The left side of a quadcopter's camera needs a guard that also ties the bottom plate to the roof.

Datum: x from the craft's centre to the tail, z from its underside, y from the guard's own middle plane, with the camera on the +y side.
- Bottom plate: top at z = 2.5, front edge at x = −57.7. A 3 mm screw rises at x = −43.5 to z = 8 and holds the guard. Another, at x = −51.2, goes on through it into a camera holder.
- Roof: underside at z = 33.5, front edge at x = −53.7. An M3 screw comes down at x = −47.9.
- The camera's side is at y = 2.95. Its holder is pushed in from outside and needs the space behind the guard's front, open to the rear.
- A propeller sweeps a 66 mm radius about (−83.1, −70.1).

Load: 100 N rearward on the front at z = 18. It gets wet and muddy. 400 a year.

The guard must take a knock and hold threads in a narrow edge. That rules out laminate and suits 7075-T6, milled from plate and anodised.

It is a C, 5.5 mm thick and open to the rear for the holder. Its front bar is 3.6 mm deep. As a beam of 24.7 mm between foot and top, it sees 52 MPa under 100 N, a small part of the alloy's strength. A web 2.1 mm thick stiffens the upper front corner on the camera side and stops the holder as it goes in.

The rear of the foot is 5.4 mm high, all of it thread for the rear screw. At the front screw the foot drops to 3 mm with a 3.2 mm clearance hole, so that screw can draw the holder down. The top bar gives 3.3 mm of thread.

Lips reach in front of both plate edges with 0.2 mm of gap and back up the screws. The seat's rear corner has a 1.6 mm radius for a 3 mm cutter.

The model, in CadQuery:

```python
"""Left cheek. Its middle plane is y = 0, its inner side +y; x and z are the frame's."""

import math
import cadquery as cq

PLATE_T = 2.5
ARM_T = 5.5
STANDOFF_L = 23
EDGE = 0.4  # chamfer along the front outline, on both faces
LEAD_IN = 0.3  # at the mouth of the clearance hole
ARM_Z = PLATE_T
MIDDLE_Z = ARM_Z + ARM_T
DECK_Z = MIDDLE_Z + PLATE_T
TOP_Z = DECK_Z + STANDOFF_L
M3 = 3
CLEAR_D = 3.2
CAGE_TOP_X, CAGE_REAR_X = -47.9, -43.5  # the kit's 10 mm top screws end 1.9 under the cheek's bar, clear of the camera
CAGE_FRONT_X = -51.2
NOSE_X, FORK_X = -57.7, -53.7
CHEEK_T = 5.5
LIP_GAP = 0.2  # between a lip of the cheek and the plate's edge
FOOT_Z, BAR_Z, SEAT_Z, SEAT_X = 7.9, 30.2, 5.5, -47.8
CHEEK_FRONT = [(FORK_X - LIP_GAP, 35.7, 0), (-55.4, 35.7, 2.5), (-63.5, 27.2, 3), (-64.5, 19.5, 30), (-64.4, 7.7, 3),
               (-59.7, 0.3, 2), (NOSE_X - LIP_GAP, 0.3, 0)]
CHEEK_FOOT = [(NOSE_X - LIP_GAP, ARM_Z, 0), (-40.3, ARM_Z, 0.8), (-40.3, FOOT_Z, 1), (SEAT_X, FOOT_Z, 0.5)]
CHEEK_SEAT = [(SEAT_X, SEAT_Z, 1.6),  # radius for a 3 mm cutter
              (-58.8, SEAT_Z, 2.5), (-60.8, 8, 2.5), (-60.9, 17, 30)]
CHEEK_CORNER = [(-60.1, 25, 3), (-54.8, BAR_Z, 3)]
CHEEK_WEB = [(-60.4, 22, 3), (-52.7, BAR_Z, 3)]  # the same corner on the inner side, where a web reinforces it
CHEEK_BAR = [(-44.6, BAR_Z, 0.8), (-44.6, TOP_Z, 0.5), (FORK_X - LIP_GAP, TOP_Z, 0)]
WEB_T = 2.1


def outline(y, stations):
    """An open path at y, of straight lines and tangent arcs through corners (x, z, radius); its ends are sharp."""
    spots = [cq.Vector(x, z) for x, z, _ in stations]
    path = cq.Workplane("XZ", origin=(0, y, 0)).moveTo(spots[0].x, spots[0].y)
    for before, at, after, (_, _, radius) in zip(spots, spots[1:], spots[2:], stations[1:]):
        come, go = (at - before).normalized(), (after - at).normalized()
        lead = radius * math.tan(come.getAngle(go) / 2)
        start, end = at - come * lead, at + go * lead
        path = path.lineTo(start.x, start.y)
        if radius:
            path = path.tangentArcPoint((end.x, end.y), relative=False)
    return path.lineTo(spots[-1].x, spots[-1].y)


def cheek_outline(y, corner):
    return outline(y, CHEEK_FRONT + CHEEK_FOOT + CHEEK_SEAT + corner + CHEEK_BAR).close()


cheek = (
    cheek_outline(CHEEK_T / 2, CHEEK_WEB).extrude(WEB_T)
    .union(cheek_outline(CHEEK_T / 2 - WEB_T, CHEEK_CORNER).extrude(CHEEK_T - WEB_T))
)

nose = [outline(y, CHEEK_FRONT).wire().val() for y in (-CHEEK_T / 2, CHEEK_T / 2)]


def on_nose(edge):
    middle = cq.Vertex.makeVertex(*edge.positionAt(0.5).toTuple())
    return any(middle.distance(wire) < 0.01 for wire in nose)


cheek = cheek.edges().filter(on_nose).chamfer(EDGE)

from_below = cq.Workplane(cq.Plane(origin=(0, 0, ARM_Z), xDir=(1, 0, 0), normal=(0, 0, -1)))
from_above = cq.Workplane("XY", origin=(0, 0, TOP_Z))
cheek = (
    cheek
    .copyWorkplane(from_below).pushPoints([(CAGE_REAR_X, 0)]).hole(M3, FOOT_Z)  # tapped through
    .copyWorkplane(from_above).pushPoints([(CAGE_TOP_X, 0)]).hole(M3, FOOT_Z)
    .copyWorkplane(from_below).pushPoints([(CAGE_FRONT_X, 0)]).cskHole(CLEAR_D, M3 + 2 * LEAD_IN, 90, FOOT_Z)
)

result = cheek
```
